Design the nut that closes an ER32 collet on the spindle of a right-angle milling head, for tools of 2 to 20 mm.

The spindle's end face is the datum. Its M40 x 1.5 thread runs 16 mm back from there, and flats for a holding spanner start 20 mm back; keep those clear. With a tool clamped, the nut's front face should be 9.5 mm ahead of the datum.

The collet has a front cone of 30° a side and a head 33 mm across. Behind the head is a groove, open at least from 1.8 to 3.3 mm ahead of the datum. The nut must push the collet in, hold it while both are off the spindle, and pull it out of its taper when undone.

A common ER32 spanner, for 50 mm nuts with six slots, tightens it to about 130 Nm. It runs at up to 4,000 rpm in coolant and chips. Yearly need: 1,000.

Pushing the collet in takes a cone; pulling it out takes a lip that the collet can still get past. I bore the opening behind the cone 1 mm off centre. On one side a lip 1.5 mm thick reaches 1.2 mm under the collet's head, and on the other side the head is free. The opening is 32.4 mm, so the 33 mm head must be squeezed slightly to click through, and it then stays in.

The off-centre bore starts 5.4 mm behind the front face, where the cone ends, and runs only backward through the lip. The cone so stays whole and presses the collet in evenly. Run forward through the front face as well, the bore would open the 26.65 mm mouth to 32.4 mm, take the whole cone on one side and leave at most 1.2 mm of its 3.1 mm width on the lip's side.

The 30° seat rubs on the collet at each tightening. I therefore turn the nut from 20MnCr5, mill the slots, harden it in front of the thread and grind it.

The thread is 11.8 mm long, nearly eight turns, and ends in a 3 mm relief. The 26.65 mm mouth passes a 20 mm tool.

Six slots, 7 mm wide and 2.5 mm deep, take the spanner's force of 130 Nm / 23.75 mm = 5.5 kN. They leave 2.3 mm of wall over the relief, and their floors have 0.5 mm radii against cracks in hardening.

CAD program (OpenSCAD, mm):

```openscad
// Collet nut. z = 0 is its front face.

$fn = 96;

EDGE = 0.5;  // usual chamfer
ROOT_R = 0.5;  // in the corners of slots that are hardened
NOSE_D = 40;
NUT_D = 50;
NUT_L = 22.5;
NUT_FACE_D = 39;
NUT_BEVEL = 3.2;
NUT_MOUTH_D = 26.65;
NUT_SEAT_ANGLE = 30;
NUT_SEAT_L = 5.4;
NUT_SEAT_D = NUT_MOUTH_D + 2 * NUT_SEAT_L * tan(NUT_SEAT_ANGLE);
// the collet's 33 head clicks through, and its groove runs free
LIP_D = 30.6;
LIP_FROM = 6.2;
LIP_TO = 7.7;
LIP_OPEN_D = 32.4;
LIP_OFFSET = 1;
NUT_RECESS_D = 33.6;
NUT_RELIEF_D = 40.4;
NUT_RELIEF_TO = 10.7;
NUT_SLOTS = 6;
NUT_SLOT_W = 7;
NUT_SLOT_L = 13.5;
NUT_SLOT_FLOOR = 22.5;

// Half section of a turned piece from [diameter, z] corners.
module half_section(points) {
    polygon([for (p = points) [p[0] / 2, p[1]]]);
}

// A cylinder on z = 0 with its lower edge rounded.
module round_bottomed(d, h, r) {
    rotate_extrude()
        polygon(concat(
            [[0, 0]],
            [for (a = [-90 : 7.5 : 0]) [d / 2 - r + r * cos(a), r + r * sin(a)]],
            [[d / 2, h], [0, h]]
        ));
}

// A round-ended slot about z = 0 that opens toward +x.
module open_slot(length, width, floor_r) {
    hull()
        for (side = [-1, 1])
            translate([floor_r, 0, side * (length - width / 2)])
                rotate([0, 90, 0])
                    round_bottomed(width, width, ROOT_R);
}

difference() {
    rotate_extrude()
        half_section([
            [NUT_MOUTH_D, 0], [NUT_FACE_D, 0], [NUT_D, -NUT_BEVEL], [NUT_D, EDGE - NUT_L], [NUT_D - 2 * EDGE, -NUT_L],
            [NOSE_D, -NUT_L], [NOSE_D, -NUT_RELIEF_TO], [NUT_RELIEF_D, -NUT_RELIEF_TO], [NUT_RELIEF_D, -LIP_TO],
            [LIP_D, -LIP_TO], [LIP_D, -LIP_FROM], [NUT_RECESS_D, -LIP_FROM], [NUT_RECESS_D, -NUT_SEAT_L], [NUT_SEAT_D, -NUT_SEAT_L]
        ]);

    // leaves the off-centre lip; runs only backward from the end of the cone
    translate([LIP_OFFSET, 0, -NUT_SEAT_L - NUT_L])
        cylinder(d = LIP_OPEN_D, h = NUT_L);

    for (i = [0 : NUT_SLOTS - 1])
        rotate([0, 0, i * 360 / NUT_SLOTS])
            open_slot(NUT_SLOT_L, NUT_SLOT_W, NUT_SLOT_FLOOR);
}
```
